Condensate or a spill can drip inside the autoclave's cabinet, and the mains breaker has bare blade terminals. Design a small guard that keeps drops off them; 400 a year.

The breaker sits in an upright steel plate, 1.2 mm thick, and points horizontally into the cabinet. Measured from its centre and from the plate's back face:
- the cutout's upper edge is 25 mm up, and the lugs reach 25.4 mm up;
- the plate is flat up to 45.8 mm, where a bend begins;
- the body is 35.8 mm wide and reaches 42.8 mm back;
- the blades end 50.8 mm back, the upper pair 14 mm above centre.

The leads leave straight backward and must stay free. A frame upright stands 39 mm to one side of the centre, and the vessel's insulation is at least 80 mm behind the plate. The guard carries only its own weight.

Drops come from above, so a flat roof with a turned-down edge is enough. The roof lies 29 mm above the breaker's centre, 3.6 mm clear of the lugs. It reaches 62 mm back, so water leaving the edge falls about 11 mm beyond the blades.

The edge hangs down 10 mm, which stops water creeping back along the underside. It ends 4.6 mm above the upper blades, and the leads pass beneath it.

At 56 mm the hood overhangs the body by 10 mm on each side, and stays 11 mm from the frame's upright.

The fixing flange turns upward, because the cutout leaves only 4 mm of plate below the roof. It is 16 mm high and stops 0.8 mm short of the plate's bend, so it lies flat for spot welding.

The hood is one strip of 1.2 mm DC01 with two bends, powder coated after welding.

The model, in OpenSCAD:

```openscad
// Drip hood. Keeps drips off the breaker's terminals
// Origin: on the plate's back face, 29 above the breaker's centre, level with the roof's underside; Z is up, -X points into the cabinet

$fn = 96;

PANEL = 1.2;
WIDTH = 56;
DEPTH = 62;
LIP = 10;
FLANGE = 16;
BEND = PANEL;  // inside radius

function arc(centre, r, from, to) =
    let (n = $fn / 4)
    [for (i = [0 : n]) let (a = from + (to - from) * i / n) centre + r * [cos(a), sin(a)]];

// The sheet's section, with x along X and y along Z
module section() {
    front = [-DEPTH + BEND, -BEND];
    rear = [-PANEL - BEND, PANEL + BEND];
    polygon(concat(
        [[-DEPTH, -LIP]],
        arc(front, BEND, 180, 90),
        arc(rear, BEND + PANEL, 270, 360),
        [[0, FLANGE], [-PANEL, FLANGE]],
        arc(rear, BEND, 360, 270),
        arc(front, BEND + PANEL, 90, 180),
        [[-DEPTH - PANEL, -LIP]]
    ));
}

rotate([90, 0, 0])
    linear_extrude(height = WIDTH, center = true)
        section();
```
